Datum: pivot axis at x = y = 0, joint plane z = 0; x toward the handle, y toward the striking end; mm.

- Job: one half of wheel weight pliers. It knocks weights on, backs the other lever's claw, lifts clips of 1 mm strip, trims lead and carries one grip.
- Rivet: 7.5 tail through this lever, 9.45 shoulder seated at z = 0 with a 0.2 root radius; second head formed at z = −6.
- Claw lever: turns on z = 0. Shut, its point is at (−22, −45), its square cutting edge curves from (26, 3) through (30, 4.4) to (44, 6), and its land lies at y = 6, x = 44 to 52. Its back, 13.2 from the axis, must stop on this lever at 31° open.
- Grip: ribs at x = 90, 100 and 110 on both faces, 0.4 deep.
- Loads: 500 N at x = 170; 1,700 N at the claw; hammer blows.
- Striking face to jaw tip: 90 at most.
- Oily, wet workshop; 20,000 a year.

Blows, pinching and cutting all meet in this lever, so it is one drop forging in 42CrMo4, hardened through, ground where it fits and phosphated. The 20 mm hammer grows from the lever itself, so no fastening takes the blow. Its crowned face stands at y = 32 and the jaw ends at y = −45: 77 mm in all.

The lever is 6 mm thick at the bearing pad and ramps up to 12 mm for the handle. The pad reaches about 13 mm toward the nose, as a heel against the cutter's prying. The blade's edge lies at y = 7, from x = 24.5 to 40.5. Its 45° bevel is on the far side, so a flat face shears past the other lever.

A tooth at y = 6 meets the land and stops the claw 0.6 mm from the flat jaw, close enough for 1 mm strip. The nose hook thins to about 1.75 mm to enter under a clip. Three grooves on each handle face take the grip's ribs.

The model, in CadQuery:

```python
"""Hammer lever."""

from math import radians, sqrt, tan
import cadquery as cq

FAR = 50  # sketches and cuts run out to here, clear of the head
HALF = 6  # half the thickness of the tool
DRAFT, EDGE = 5, 1.5  # of the forgings
RAMP_R, JAW_RAMP_R = 3, 5
STOCK = 1  # forged on the faces that fit
TAPER_FROM, TAPER_TO, END_HALF = 120, 212, 3.8  # the handles thin toward their ends
GROOVES, GROOVE_R, GROOVE_DEPTH = (90, 100, 110), 3, 0.4  # across both faces of a handle, they key its grip
JAW_END = -45
LAND = 6  # the first tooth shuts on the claw lever at this y
LAP = -0.5  # forged face round the raised pads
HAMMER_PARTING = LAP - EDGE
HAMMER_OUTLINE = [
    (-40.7, -17.5, 4), (-40.2, 9, 9), (-16.3, 9, 6), (-15.5, 23, 3), (4.5, 23, 3), (6, 8.5, 7),  # nose and neck
    (58, 8.5, 2.5), (62.5, -7, 16),  # stock for blade and teeth
    (110, -10.6, 200), (150, -10.8, 80), (168, -8.4, 30), (187.5, -11.8, 25), (203.8, -7.5, 2.8),  # handle, inside
    (206.7, -13, 2.8), (188, -20.5, 40), (120, -20.5, 300),  # handle, outside
    (-21.8, -11.6, 10), (-20.2, -46.5, 2.5), (-26.6, -46.5, 2.5), (-31.3, -35, 20), (-33.5, -17.5, 2)]  # flat jaw
JAW_RAMP, HAMMER_SHANK_RAMP, HAMMER_RAMP = (-24.5, JAW_END), (42, 48.5), (18.2, 24)  # foot and top
HAMMER_D, HAMMER_X, HAMMER_FACE = 20, -5.5, 31
HAMMER_CROWN = 1
PAD_D, PAD_HEEL = 20, 3  # bearing pad round the bore; its heel, opposite the blade, keeps the edges together
RIDE_BACK = 3.5  # a strip from that pad to the blade guides the claw lever past the edge
BLADE_FROM, BLADE_TO, BLADE_BACK = 24.5, 40.5, -0.5
BLADE_EDGE, BLADE_ANGLE = 7, 45  # edge, and its bevel on the far side
HOOK_SLOT = [(-33, -26), (-33, -12, 12), (-28, -2.8, 2.1), (-32.6, -0.6, 2.1), (-42, -20)]
HOOK_X, HOOK_Y, HOOK_Z = -34, -16, (LAP - HALF) / 2  # the hook, left of this x, thins toward its point at this y and z
HOOK_HALF, HOOK_ANGLE = 0.8, 12
JAW_TIP = [(-21.1, -23), (-22.6, JAW_END, 0.3), (-25.8, JAW_END, 0.3), (-32, -34.5)]
TEETH = [(BLADE_TO, 12), (BLADE_TO, 4.2, 1.5), (45, 4.2, 3), (47.3, LAND, 0.5), (49, LAND, 0.5),
         (52.8, -7, 1.3), (55.9, 7.5, 0.8), (61, -5, 15), (73, -7.4)]
TAIL_D = 7.5
CHAMFER = 0.2


def outline(corners):
    """A flat face with rounded corners."""
    sketch = cq.Sketch().polygon([c[:2] for c in corners + corners[:1]])
    for x, y, radius in (c for c in corners if len(c) == 3):
        sketch = sketch.reset().vertices(cq.selectors.NearestToPointSelector((x, y, 0))).fillet(radius)
    return sketch.reset()


def rim(part):
    """The edges between the walls and the broad faces."""
    walls = part.faces().filter(lambda f: abs(f.normalAt().z) < 0.2)
    broad = part.faces().filter(lambda f: abs(f.normalAt().z) >= 0.2).edges().vals()
    return part.newObject([e for e in walls.edges().vals() if any(e.isSame(b) for b in broad)])


def drafted(face, parting, draft):
    """A thick plate of that outline, which narrows both ways from its parting."""
    return (
        cq.Workplane("XY", origin=(0, 0, parting))
        .placeSketch(face)
        .extrude(1.5 * HALF, taper=draft)
        .mirror("XY", (0, 0, parting), union=True)
    )


def grooves(depth):
    z = HALF + GROOVE_R - depth
    return (
        cq.Workplane("XZ", origin=(0, FAR, 0))
        .pushPoints([(x, side * z) for x in GROOVES for side in (1, -1)])
        .circle(GROOVE_R)
        .extrude(2 * FAR)
    )


def forging():
    """The lever, halved at the joint, with its ramps."""
    shank = outline([  # thickness along shank and handle
        (-FAR, -HALF), (-FAR, LAP), (HAMMER_SHANK_RAMP[0], LAP, RAMP_R), (HAMMER_SHANK_RAMP[1], HALF, EDGE),
        (TAPER_FROM, HALF, 500), (TAPER_TO, END_HALF), (TAPER_TO, -END_HALF), (TAPER_FROM, -HALF, 500)])
    jaw = outline([  # thickness along the jaw
        (0, -HALF), (0, LAP), (JAW_RAMP[0], LAP, JAW_RAMP_R), (JAW_RAMP[1], HALF, JAW_RAMP_R),
        (-FAR, HALF), (-FAR, -HALF)])
    lever = (
        cq.Workplane("XZ", origin=(0, FAR, 0)).placeSketch(shank).extrude(2 * FAR)
        .union(cq.Workplane("YZ", origin=(-FAR, 0, 0)).placeSketch(jaw).extrude(2 * FAR))
        .intersect(drafted(outline(HAMMER_OUTLINE), HAMMER_PARTING, DRAFT))
    )
    return rim(lever).fillet(EDGE).cut(grooves(GROOVE_DEPTH))


def hammer_boss():
    """The round hammer, with its crowned face and its ramps down to the neck."""
    (foot, top), r = HAMMER_RAMP, HAMMER_D / 2
    run = (top - foot) / (r - LAP)
    crown_r = (r**2 + HAMMER_CROWN**2) / (2 * HAMMER_CROWN)
    centre = HAMMER_FACE + HAMMER_CROWN
    ramps = outline([(foot - 4 * run, LAP - 4), (top + run, r + 1), (FAR, r + 1), (FAR, -r - 1), (top + run, -r - 1)])
    return (
        cq.Workplane("XY")
        .lineTo(r, 0)
        .lineTo(r, HAMMER_FACE)
        .threePointArc((r / 2, centre - crown_r + sqrt(crown_r**2 - r**2 / 4)), (0, centre))
        .close()
        .revolve(360, (0, 0, 0), (0, 1, 0))
        .edges(cq.selectors.NearestToPointSelector((0, HAMMER_FACE, 0)))
        .fillet(EDGE)
        .intersect(cq.Workplane("YZ", origin=(-HAMMER_D, 0, 0)).placeSketch(ramps).extrude(2 * HAMMER_D))
        .edges("%ELLIPSE")
        .fillet(EDGE)
    )


def pads():
    """Bearing pad, ride and blade pad."""
    r, front = PAD_D / 2, BLADE_EDGE + STOCK
    return (
        cq.Workplane("XY", origin=(0, 0, HAMMER_PARTING))
        .moveTo(-PAD_HEEL, r)
        .lineTo(0, r)
        .tangentArcPoint((sqrt(r**2 - front**2), front), relative=False)
        .lineTo(BLADE_TO - EDGE, front)
        .tangentArcPoint((EDGE, -EDGE))
        .lineTo(BLADE_TO, BLADE_BACK + EDGE)
        .tangentArcPoint((-EDGE, -EDGE))
        .lineTo(BLADE_FROM + EDGE, BLADE_BACK)
        .tangentArcPoint((-EDGE, EDGE))
        .lineTo(BLADE_FROM, RIDE_BACK)
        .lineTo(sqrt(r**2 - RIDE_BACK**2), RIDE_BACK)
        .threePointArc((r, 0), (0, -r))
        .lineTo(-PAD_HEEL, -r)
        .threePointArc((-PAD_HEEL - r, 0), (-PAD_HEEL, r))
        .close()
        .extrude(-HAMMER_PARTING, taper=DRAFT)
    )


def hammer_forging():
    lever = forging().union(hammer_boss().translate((HAMMER_X, 0, 0)))
    feet = lever.edges("|X").filter(lambda e: abs(e.Center().y - HAMMER_RAMP[0]) <= 1)
    return feet.sort(lambda e: e.Length())[-2:].fillet(EDGE).union(pads())


def make_hammer_lever():
    # each cut is closed outside the lever
    cuts = (
        cq.Workplane("XY", origin=(0, 0, -2 * HALF))
        .placeSketch(
            outline([*HOOK_SLOT, (-FAR, -FAR)]),
            outline([*JAW_TIP, (-FAR, -FAR), (0, -FAR)]),
            outline([*TEETH, (2 * FAR, FAR)]),
        )
        .extrude(4 * HALF)
    )

    # the blade's bevel, running out at both ends
    y, reach = BLADE_EDGE + STOCK, (HALF + STOCK) / tan(radians(BLADE_ANGLE))
    bevel = (
        cq.Workplane("XY", origin=((BLADE_FROM + BLADE_TO) / 2, y, -HALF))
        .slot2D(BLADE_TO - BLADE_FROM + 2 * reach, 2 * reach)
        .extrude(HALF + STOCK / 2, taper=90 - BLADE_ANGLE)
    )

    # the hook's two slopes
    slope = (
        cq.Workplane("YZ", origin=(HOOK_X, HOOK_Y, HOOK_Z + HOOK_HALF))
        .transformed(rotate=(0, 0, HOOK_ANGLE))
        .center(0, HALF / 2)
        .rect(FAR / 2, HALF)
        .extrude(-FAR)
    )

    return (
        hammer_forging()
        .cut(cuts)
        .cut(bevel)
        .cut(slope)
        .cut(slope.mirror("XY", (0, 0, HOOK_Z)))
        .copyWorkplane(cq.Workplane("XY"))
        .pushPoints([(0, 0)])
        .cskHole(TAIL_D, TAIL_D + 2 * CHAMFER, 90)
    )


result = make_hammer_lever()
```
